Inside a hollow robot joint, a 4 mm cable bundle has to pass a rotor that turns at 3,300 rpm. Design the tube that shields it and also brings the output's angle to the rear, where it is measured.

All positions are from the joint's turning seam. The output flange grips the tube in a Ø16.96 bore, from a stop at −8 mm to +6.5 mm. A ball bearing with a 17 mm bore, 4 wide, supports it from the rotor at 48 mm, and must slide on. A 17 mm lip seal runs on it from 44.5 to 47.5 mm. A magnetic ring with a 16.5 mm H6 bore sits from 103.4 to 105.4 mm, lightly pressed on and removable. Elsewhere the rotor's bore is 18 mm.

The bundle twists by half a turn each way, so give it all the room you can. Grease touches the front part. Yearly need: 800.

A thin, straight, smooth tube is wanted, with accurate seats at four places. I turn it from 304 tube: stainless needs no plating, which would upset the ground fits. Bare, though, it would be too soft for the seal: at 3,300 rpm the lip rubs at 2.9 m/s and wants about 45 HRC, while 304 has under 20, so the lip would wear a groove and let the grease past. So I have the tube carburised at low temperature after grinding, about 0.02 mm deep and to at least 700 HV, which hardly alters the size and keeps the steel stainless.

The outside is Ø16.99 over nearly the whole length. That one diameter gives 0.03 mm of grip in the flange, slides in the bearing with 0.01 mm of play, and, once hardened, serves the seal. It leaves 0.5 mm to the rotor all round. The last 2 mm step down to Ø16.53 for the magnetic ring, which presses against the shoulder and can be pulled off again.

The bore is 15 mm. The wall is then 1 mm, and about 0.8 mm under the ring, which is enough because the tube carries no drive torque. The bundle has 11 mm of free width in which to bow and twist. The tube is 113.4 mm long and ends flush with the ring. It is tumbled, so that no edge chafes the cores.

The model, in OpenSCAD:

```openscad
// Large output tube.
// Ground, then carburised at low temperature for the seal's lip: about 0.02 deep, at least 700 HV.

$fn = 96;

LOCATE = 0.01;  // play of the pilots that centre a strain wave gear, and of a bearing's sliding ring

// z runs from the turning seam toward the cap
band = 15;
cross_width = 15;  // crossed roller bearing
hub_screw_m = 6;
plate = 6;
motor = 26;
tube_ball_bore = 17;  // between rotor shaft and output tube
tube_bore = 15;
brake_length = 10;

WALL = 5;
CASE_END = 6;
AIR = 0.5;
FIRM = 0.03;  // grip of the ground seats that carry the output tube and the encoder rings
TUBE_LIP = 1;

gear_length = 34;

race_end = WALL + cross_width;
gear_end = race_end + gear_length;
motor_room = plate + motor + 2 * AIR;
case_end = motor_room + CASE_END;
brake_end = case_end + brake_length;

tube_diameter = tube_ball_bore - LOCATE;
output_ring_bore = tube_ball_bore - 0.5;
tube_seat = output_ring_bore + FIRM;  // for the output's encoder ring
seat_length = 2;
hub_screw_seat = hub_screw_m - band;
chamfer = 0.2;

module output_tube_profile() {
    start = hub_screw_seat + TUBE_LIP;
    end = gear_end + brake_end + 2.4;
    out = tube_diameter / 2;
    seat = tube_seat / 2;
    bore = tube_bore / 2;

    polygon([
        [bore, start],
        [out - chamfer, start],
        [out, start + chamfer],
        [out, end - seat_length],
        [seat, end - seat_length],
        [seat, end - chamfer],
        [seat - chamfer, end],
        [bore, end]
    ]);
}

module output_tube() {
    rotate_extrude() output_tube_profile();
}

output_tube();
```
